This piece earths a sliding metal case to the roof of its bay before the electrical contacts mate. It sits under the case's lid and reaches up through a window 15.4 wide and 10.4 long. Take the lid's underside as zero height: the lid is 0.8 mm thick and the roof runs 1.1 mm above zero. The roof's edge arrives from the rear as the case goes in, and leaves the same way.

Under the lid there are 15 mm of flat steel free ahead of the window and more behind it. An insulating film closes the window from below and lies close under the lid. The contact must survive repeated swaps and tolerate an uneven roof. 50,000 a year, one in each case.

Several separate contacts cope with an uneven roof better than one, so I cut three fingers, each 4.4 mm wide with 0.5 mm between them, from one strip. It is 301 spring stainless, 0.1 mm thick. For a given press the bending stress grows with thickness, so thin strip suits the small travel.

Each finger is a bow with 33° flanks, so the roof's edge rides up it from the rear. Free, it stands about 1.25 mm above the lid, and the roof presses it down by nearly 1 mm. Only the common foot ahead of the window is fixed. The 3 mm toes slide between lid and film, and the bow stops 1.2 mm short of the window's rear edge, because it lengthens by about 1 mm when flattened. The foot and toe bends have an inside radius of five thicknesses. A progressive die makes it.

The part in FreeCAD (millimetres):

```python
"""Earthing spring, drawn free and in its place in the case: z runs up from the case's bottom, so the lid's underside is at z = 39.2, and y runs to the rear."""

from math import copysign, cos, radians, sin, tan
import FreeCAD as App
import Part
from FreeCAD import Vector

HEIGHT = 40
T = 0.8  # the lid's thickness
WALL_TOP = HEIGHT - T
WINDOW_X = 25.4
WINDOW_Y = (34, 44.4)
SPRING_T, FINGER_W, FINGER_PITCH, BOW_R, BOW_ANGLE = 0.1, 4.4, 4.9, 4.5, 33
SPRING_FOOT, SPRING_TOE = 9, 3  # the toes slide between the cover and its liner

z, rise = WALL_TOP - SPRING_T / 2, tan(radians(BOW_ANGLE))
y0, y1 = WINDOW_Y[0] + 0.2, WINDOW_Y[1] - 1.2  # the bow lengthens by 1 when it is pressed
line = [(y0 - SPRING_FOOT, z), (y0, z), ((y0 + y1) / 2, z + rise * (y1 - y0) / 2), (y1, z), (y1 + SPRING_TOE, z)]
slopes = [radians(a) for a in (0, BOW_ANGLE, -BOW_ANGLE, 0)]
radii = (5 * SPRING_T, BOW_R, 5 * SPRING_T)  # inside the bends


def rim(side):
    """The ends of the straights and the middles of the bends of one face of the sheet, side away from its middle line."""
    points = [Vector(0, line[0][0], line[0][1] + side)]
    for (y, h), a, b, r in zip(line[1:-1], slopes, slopes[1:], radii):
        bend = copysign(r + SPRING_T / 2, b - a)  # positive where the sheet turns up
        setback = bend * tan((b - a) / 2)
        centre = Vector(0, y - setback * cos(a) - bend * sin(a), h - setback * sin(a) + bend * cos(a))
        for slope in (a, (a + b) / 2, b):
            points.append(centre + Vector(0, -sin(slope), cos(slope)) * (side - bend))
    return points + [Vector(0, line[-1][0], line[-1][1] + side)]


def draw(points):
    """The straights and bends along a rim, from its first point."""
    edges = [Part.makeLine(points[0], points[1])]
    for i in range(1, len(points) - 1, 3):
        start, middle, end, following = points[i:i + 4]
        edges.append(Part.Arc(start, middle, end).toShape())
        edges.append(Part.makeLine(end, following))
    return edges


lower, upper = rim(-SPRING_T / 2), rim(SPRING_T / 2)[::-1]
width = 2 * FINGER_PITCH + FINGER_W

profile = draw(lower) + [Part.makeLine(lower[-1], upper[0])]
profile += draw(upper) + [Part.makeLine(upper[-1], lower[0])]
spring = Part.Face(Part.Wire(profile)).extrude(Vector(width, 0, 0))
spring.translate(Vector(WINDOW_X - width / 2, 0, 0))

slot_w = FINGER_PITCH - FINGER_W
slots = [
    Part.makeBox(slot_w, y1 + SPRING_TOE - (y0 - 4), HEIGHT, Vector(x - slot_w / 2, y0 - 4, HEIGHT / 2))
    for x in (WINDOW_X - FINGER_PITCH / 2, WINDOW_X + FINGER_PITCH / 2)
]

result = spring.cut(slots)
Part.show(result)
```
